Copper wire at up to 325 V lies in the slots of a motor's stator, and this part keeps it off the iron at winding temperatures near 130 °C. The slot is 55 mm long and straight; measured from the motor's axis, its round floor has a radius of 2.84 mm about a point at 25, its sides follow teeth 3 mm wide, and the tooth tips close it at 19.4 with 0.3 mm corners. It is slid in from the end before the coil, and a separate closing piece will lie inside it with legs out to 22.9. Production takes 36,000 a year.

Film takes the least room from the copper. A 0.25 mm aramid-polyester-aramid laminate, with PET as its core, is good for 155 °C. It is cut on a steel-rule die and folded hot round a former into a U.

The U follows the slot's floor and sides with 0.02 mm of play, so it slides in along the straight slot. Its legs stop at 19.7 from the axis, just short of the rounded corners at the tooth tips. The closing piece therefore laps them by 3.2 mm and leaves no straight path from wire to tooth.

The liner is 60 mm long and stands 2.5 out of each end. That is where the wire bends over the sharp edge of the stack and where a surface path to the iron would be shortest.

The part in build123d (millimetres):

```python
"""Slot liner. A folded U of film; the slot's middle lies along X."""

from math import cos, radians, sin, tan
from build123d import *

STACK_L = 55
SLOTS = 18
TOOTH_W = 3
SLOT_PITCH = 360 / SLOTS
SLOT_TOP, SLOT_CENTRE, PUNCH_R = 19.4, 25, 0.3  # radii to the tooth tips and to the centre of the round floor
SLOT_R = SLOT_CENTRE * sin(radians(SLOT_PITCH / 2)) - TOOTH_W / 2
LINER_T, LINER_CUFF, LINER_PLAY = 0.25, 2.5, 0.02
LINER_L, LINER_TOP = STACK_L + 2 * LINER_CUFF, SLOT_TOP + PUNCH_R


def polar(r, angle):
    return r * cos(radians(angle)), r * sin(radians(angle))


def slot_half_width(r, inset=0):
    """Half the width of a slot at r along its middle, inset from the tooth's flank."""
    return r * tan(radians(SLOT_PITCH / 2)) - (TOOTH_W / 2 + inset) / cos(radians(SLOT_PITCH / 2))


def slot_section(top, inset=0):
    """A pear-shaped slot along X, between teeth of even width."""
    x, y = polar(SLOT_R - inset, 90 + SLOT_PITCH / 2)
    with BuildSketch() as slot:
        with BuildLine():
            Polyline((SLOT_CENTRE + x, y), (top, slot_half_width(top, inset)), (top, -slot_half_width(top, inset)), (SLOT_CENTRE + x, -y))
            ThreePointArc((SLOT_CENTRE + x, -y), (SLOT_CENTRE + SLOT_R - inset, 0), (SLOT_CENTRE + x, y))
        make_face()
    return slot.sketch


with BuildPart() as liner:
    with BuildSketch():
        add(slot_section(LINER_TOP, LINER_PLAY))
        add(slot_section(SLOT_TOP, LINER_PLAY + LINER_T), mode=Mode.SUBTRACT)
    extrude(amount=LINER_L / 2, both=True)

result = liner.part
```
